This part joins the four rail blocks of a horizontal screw axis to the mast they carry. Take the datum in the blocks' top plane, over the screw, at mid-length. The blocks are centred at ±75 mm along and ±43 mm across, each with four M5 threads on 36 x 32 mm, 6 mm deep. The nut's housing comes up to the same plane, with M5 threads at 67 and 79 mm along, ±12 mm across. Two upright plates, 9.53 mm thick, stand on it 72.2 mm in front of the screw and 74.2 mm behind, with M5 threads at 0 and ±85 mm. A fixed cover's lips hang 19.5 mm above the plane. Rubber buffers, their faces 548 mm from mid-stroke, must stop it after 430 mm. It moves 38 kg; 40 are made a year.

Rail blocks and nut housing end in one plane, which makes this a flat plate: 6061, milled, 236 x 156 x 15 mm. Its length comes from the buffers: 548 - 430 = 118 mm each way. Its width brings the edges flush with the two upright plates.

The cover leaves 19.5 mm. At 15 mm thick, 4.5 mm stays free, provided no screw head stands proud, so the heads over blocks and nut are sunk 6 mm. That leaves 9 mm under each head, and an M5 x 14 screw then enters a block by 5 of its 6 mm.

The upright plates are screwed from below through plain 5.5 mm holes, where heads may stand out beside the blocks. A 76 x 84 mm window in the middle takes away about 0.25 kg of moving mass. The nut housing's clearance holes let it find its place sideways before it is tightened.

The part in build123d (millimetres):

```python
"""Saddle. Origin: its underside, over the screw."""

from build123d import *

PLATE_10 = 9.53
CLEAR = {3: 3.4, 4: 4.5, 5: 5.5, 6: 6.6, 8: 9, 16: 17}
SINK = {4: 8, 5: 9.5, 6: 11}  # counterbores for ISO 4762 heads
HOUSING_SCREWS = (19, 31)
RAIL_20 = dict(w=20, h=17.5, waist=14.6, screw=5, hole=6, head=9.5, sink=8.5, top=30, gap=4.6, block_w=44, block_l=77.5, steel_l=50.5, holes=(36, 32), deep=6)
BED_Y = 177
X_RAIL_Y = 43
X_BLOCK_X = 75
X_NUT = 98
SADDLE_L, SADDLE_T, SADDLE_FRONT, SADDLE_REAR = 236, 15, 100, 256
CHEEK_SCREWS = (-85, 0, 85)
CHEEK_Y = (SADDLE_FRONT + PLATE_10 / 2, SADDLE_REAR - PLATE_10 / 2)
Z = Vector(0, 0, 1)
LOW = (Align.CENTER, Align.CENTER, Align.MIN)
CUT = Mode.SUBTRACT


def facing(at, normal, along=None):
    return Location(Plane(at, x_dir=along, z_dir=normal))


def grid(dx, dy, x=0, y=0):
    return [(x + i * dx / 2, y + j * dy / 2) for i in (-1, 1) for j in (-1, 1)]


def boss(points, way, d, length, mode=Mode.ADD):
    with Locations(*[facing(p, way) for p in points]):
        Cylinder(d / 2, length, align=LOW, mode=mode)


def drill(points, way, d, depth):
    boss(points, way, d, depth, CUT)


def counterbore(points, way, m, through, sink):
    drill(points, way, CLEAR[m], through)
    drill(points, way, SINK[m], sink)


def windows(points, w, h, r=2, mode=CUT):
    with Locations(*points):
        RectangleRounded(w, h, r, mode=mode)


X_HOUSING_SCREWS = 12
SADDLE_BLOCKS = [(s * X_BLOCK_X, k * X_RAIL_Y) for s in (-1, 1) for k in (-1, 1)]
SADDLE_BLOCK_SCREWS = [p for x, y in SADDLE_BLOCKS for p in grid(*RAIL_20["holes"], x, y)]
SADDLE_NUT_SCREWS = [(X_NUT - z, s * X_HOUSING_SCREWS) for s in (-1, 1) for z in HOUSING_SCREWS]
SADDLE_SINK = 6

with BuildPart() as saddle:
    with BuildSketch():
        windows([(0, (SADDLE_FRONT + SADDLE_REAR) / 2 - BED_Y)], SADDLE_L, SADDLE_REAR - SADDLE_FRONT, 4, Mode.ADD)
        windows([(0, 0)], 76, 84, 10)
    extrude(amount=SADDLE_T)
    counterbore([(x, y, SADDLE_T) for x, y in SADDLE_BLOCK_SCREWS + SADDLE_NUT_SCREWS], -Z, 5, SADDLE_T, SADDLE_SINK)
    drill([(x, y - BED_Y, SADDLE_T) for x in CHEEK_SCREWS for y in CHEEK_Y], -Z, CLEAR[5], SADDLE_T)

result = saddle.part
```
